This end plate carries the gear motor of a torch lifter and closes the frame's upper end. Datum: lift axis on the motor's mounting face; x across, y away from the host.

- Motor: pilot 24 mm, 6 mm long; four M4 threads on a 70 mm circle, at 45°.
- Base: 125 mm wide, underside at y = -45. Its end has M5 threads at x = ±18 and ±52 and 4 mm dowels at x = ±35, all at y = -40.
- Two 10 mm guide rods at x = ±47, y = 0. They slide in during assembly and are then locked.
- Panel socket M12 at (49, 18), thread 8 mm long, nut 2.5 mm.
- Motor lead grommet for an 8 mm hole at (42, -23).
- Cover: a channel over the frame's sides and top, bent to fit end plates 125 mm wide that reach y = 35, with their upper corners cut off by 10 mm at 45°. Its M3 screws enter the plate's sides at y = -25 and 7, 4 mm behind the motor face.
- A turning coupling starts 11 mm behind that face.
- Pull along the axis: 113 N, 650 N at stall, about 1.5 kN for an instant if an end switch fails.
- 800 a year.

The motor, rods and base must line up, so the plate is milled from 6061-T6 and its pilot and rod bores are bored together, 0.02 mm over their shafts.

At 8 mm thick it stays 3 mm clear of the coupling and holds M3 and M4 threads in its edges. A failed end switch gives 1.5 kN × 40 mm = 60 N m at the screw row. Net width there is 94 mm, so the stress is 60 MPa.

One dowel hole is round and the other a slot 1 mm longer than wide, which takes up pitch error. The rod bores go right through, so the rods can't push the plate off the base. An M4 set screw from each side locks them.

The socket's 8 mm thread can't pass 8 mm of plate and still hold its nut. An 18 mm recess, 3 mm deep, leaves 5 mm, and 5 + 2.5 mm fits. The upper corners are cut off by 10 mm.

The model, in build123d:

```python
"""Motor plate."""

from math import sqrt
from build123d import *

PITCH = {2: 0.4, 2.5: 0.45, 3: 0.5, 4: 0.7, 5: 0.8, 6: 1.0}
TAP_DRILL = {2: 1.6, 2.5: 2.05, 3: 2.5, 4: 3.3, 5: 4.2, 6: 5.0}
CLEAR = {2.5: 2.9, 3: 3.4, 4: 4.5, 5: 5.5}
LEAD_IN = 0.5
SLIP = 0.02  # a reamed or bored seat over its shaft
DOWEL_SLIP = 4.02
DOWEL_SLOT = 1  # one dowel of each end plate stands in a slot, which takes up the error of their pitch
MOTOR_M = 4
FRAME_M = 5
COVER_M = 3
SET_M = 4
FRAME_W = 125
FRAME_H = 80
BASE_T, PLATE_T, CORNER = 10, 8, 10
AXIS_Z = 45
FRAME_SCREW_Y = (-52, -18, 18, 52)
FRAME_DOWEL_Y = (-35, 35)
COVER_SCREW_Z, COVER_TAP = (20, 52), 6.5
ROD_D, ROD_Y = 10, 47
ROD_SEAT = 3
MOTOR_PCD = 70
PILOT_D = 24
SOCKET_Y = 49
SOCKET_Z = 63
SOCKET_HOLE = 12.2
SOCKET_RECESS_D = 18
SOCKET_RECESS = 3
GROMMET_Y = 42
GROMMET_Z = 22
GROMMET_HOLE = 8
DOWN = (Align.CENTER, Align.CENTER, Align.MAX)


def square_of(pcd):
    return [(x * pcd / sqrt(8), y * pcd / sqrt(8)) for x, y in ((1, 1), (-1, 1), (-1, -1), (1, -1))]


RODS = [(-ROD_Y, 0), (ROD_Y, 0)]
FRAME_SCREWS = [(y, BASE_T / 2 - AXIS_Z) for y in FRAME_SCREW_Y]
FRAME_DOWELS = [(y, BASE_T / 2 - AXIS_Z) for y in FRAME_DOWEL_Y]
SOCKET, GROMMET = (SOCKET_Y, SOCKET_Z - AXIS_Z), (GROMMET_Y, GROMMET_Z - AXIS_Z)


def facing(x, y, z, normal):
    """A place on a face, with Z out of the metal."""
    return Location(Plane((x, y, z), z_dir=normal))


def drill(d, depth):
    Cylinder(d / 2, depth, align=DOWN, mode=Mode.SUBTRACT)


def tap(d, depth):
    """A blind thread, drilled three pitches deeper."""
    drill(d, depth)
    drill(TAP_DRILL[d], depth + 3 * PITCH[d])


def lead_in(d):
    Cone(d / 2, d / 2 + LEAD_IN, LEAD_IN, align=DOWN, mode=Mode.SUBTRACT)


def slot(length, width, z=0):
    """A slot along X, with its ends' centres that far apart."""
    with BuildSketch(Plane.XY.offset(z)) as outline:
        SlotCenterToCenter(length, width)
    return outline.sketch


PLATE_OUTLINE = [(-FRAME_W / 2, -AXIS_Z), (FRAME_W / 2, -AXIS_Z), (FRAME_W / 2, FRAME_H - AXIS_Z - CORNER), (FRAME_W / 2 - CORNER, FRAME_H - AXIS_Z),
                 (CORNER - FRAME_W / 2, FRAME_H - AXIS_Z), (-FRAME_W / 2, FRAME_H - AXIS_Z - CORNER)]


def end_plate(round_dowel, slotted_dowel):
    """What both end plates share; the outer face is z = 0."""
    with BuildPart() as plate:
        with BuildSketch():
            Polygon(*PLATE_OUTLINE, align=None)
        extrude(amount=PLATE_T)
        with Locations((0, 0, PLATE_T)):
            with Locations(RODS):
                drill(ROD_D + SLIP, ROD_SEAT)
                lead_in(ROD_D + SLIP)
            with Locations(FRAME_SCREWS):
                drill(CLEAR[FRAME_M], PLATE_T)
            with Locations(round_dowel):
                drill(DOWEL_SLIP, PLATE_T)
                lead_in(DOWEL_SLIP)
        extrude(Pos(slotted_dowel) * slot(DOWEL_SLOT, DOWEL_SLIP), amount=PLATE_T, mode=Mode.SUBTRACT)
        extrude(Pos(slotted_dowel) * slot(DOWEL_SLOT, DOWEL_SLIP, PLATE_T - LEAD_IN), amount=LEAD_IN, taper=-45, mode=Mode.SUBTRACT)
        with Locations([facing(way * FRAME_W / 2, z - AXIS_Z, PLATE_T / 2, (way, 0, 0)) for way in (-1, 1) for z in COVER_SCREW_Z]):
            tap(COVER_M, COVER_TAP)
    return plate.part


with BuildPart() as plate:
    add(end_plate(*FRAME_DOWELS))
    with Locations((0, 0, PLATE_T)):
        drill(PILOT_D + SLIP, PLATE_T)
        with Locations(RODS):
            drill(ROD_D + SLIP, PLATE_T)
        with Locations(square_of(MOTOR_PCD)):
            drill(CLEAR[MOTOR_M], PLATE_T)
        with Locations(SOCKET):
            drill(SOCKET_HOLE, PLATE_T)
        with Locations(GROMMET):
            drill(GROMMET_HOLE, PLATE_T)
    with Locations([facing(way * FRAME_W / 2, 0, PLATE_T / 2, (way, 0, 0)) for way in (-1, 1)]):
        drill(SET_M, FRAME_W / 2 - ROD_Y)
    with Locations(Rot(180, 0, 0)):
        lead_in(PILOT_D + SLIP)
    with Locations(Pos(SOCKET) * Rot(180, 0, 0)):
        drill(SOCKET_RECESS_D, SOCKET_RECESS)

result = plate.part
```
